Please design the insulating wall of a vacuum interrupter for 12 kV. It keeps the vacuum for the breaker's life and separates the two ends while the contacts are open, at 42 kV for a minute and 75 kV impulse.

Take the middle of its length as datum. Metal end caps are brazed on 70 mm above and below it. Each stands on a thin edge, 83 mm outside and 1 mm thick. A copper vapour shield, 72 mm outside, reaches from 40 mm below to 46 mm above the middle. It is slid in from one end, brazed in at the middle, and must touch neither end's potential.

Outside, the air presses with 0.1 MPa until the part is cushioned and cast into resin; stay within 92 mm diameter. Brazing takes place in a vacuum furnace. With three interrupters to a breaker, we need 4,500 a year.

A ceramic holds a high vacuum, insulates and survives the brazing furnace, so this is an alumina tube. It is pressed isostatically and fired. Its end faces, and the bore of the rib that holds the shield, are then ground and metallised for the braze.

The tube is 140 mm long, 88 mm outside and 76 mm inside. The 6 mm wall puts the cap's 1 mm edge in the middle of the end face, with 2.5 mm on each side for the braze. Air pressure hardly matters: 0.1 MPa × 44 / 6 = 0.7 MPa.

In the middle a rib 10 mm wide narrows the bore to 72.2 mm. It leaves 0.1 mm round the copper shield for the braze, and the shield still slides in from either end. Everywhere else the shield stands 2 mm off the wall. It is so held by ceramic alone, 24 mm or more from the planes of the end faces, and takes neither end's potential.

The part in build123d (millimetres):

```python
"""Envelope."""

from build123d import *

SIDES = (1, -1)
THROUGH = 800
CERAMIC_R = 44
CERAMIC_BORE_R = 38
CERAMIC_Z = (345, 485)
CERAMIC_RIB = 10
SCREEN_R = 36
BRAZE_GAP = 0.1


def level(z):
    return Plane.XY.offset(z)


def rounds(plane, spots, diameter, length, mode=Mode.ADD):
    """Cylinders that stand on a plane; a negative length goes behind it."""
    with BuildSketch(plane) as sketch:
        with Locations(*spots):
            Circle(diameter / 2)
    extrude(sketch.sketch, amount=length, dir=plane.z_dir, mode=mode)


def disc(diameter, z0, z1, mode=Mode.ADD):
    rounds(level(z0), [(0, 0)], diameter, z1 - z0, mode)


def bore(diameter, z0=-THROUGH, z1=THROUGH):
    disc(diameter, z0, z1, Mode.SUBTRACT)


def about(middle, width):
    return middle - width / 2, middle + width / 2


with BuildPart() as part:
    disc(2 * CERAMIC_R, *about(0, CERAMIC_Z[1] - CERAMIC_Z[0]))
    bore(2 * (SCREEN_R + BRAZE_GAP))
    for s in SIDES:
        bore(2 * CERAMIC_BORE_R, s * CERAMIC_RIB / 2, s * THROUGH)

result = part.part
```
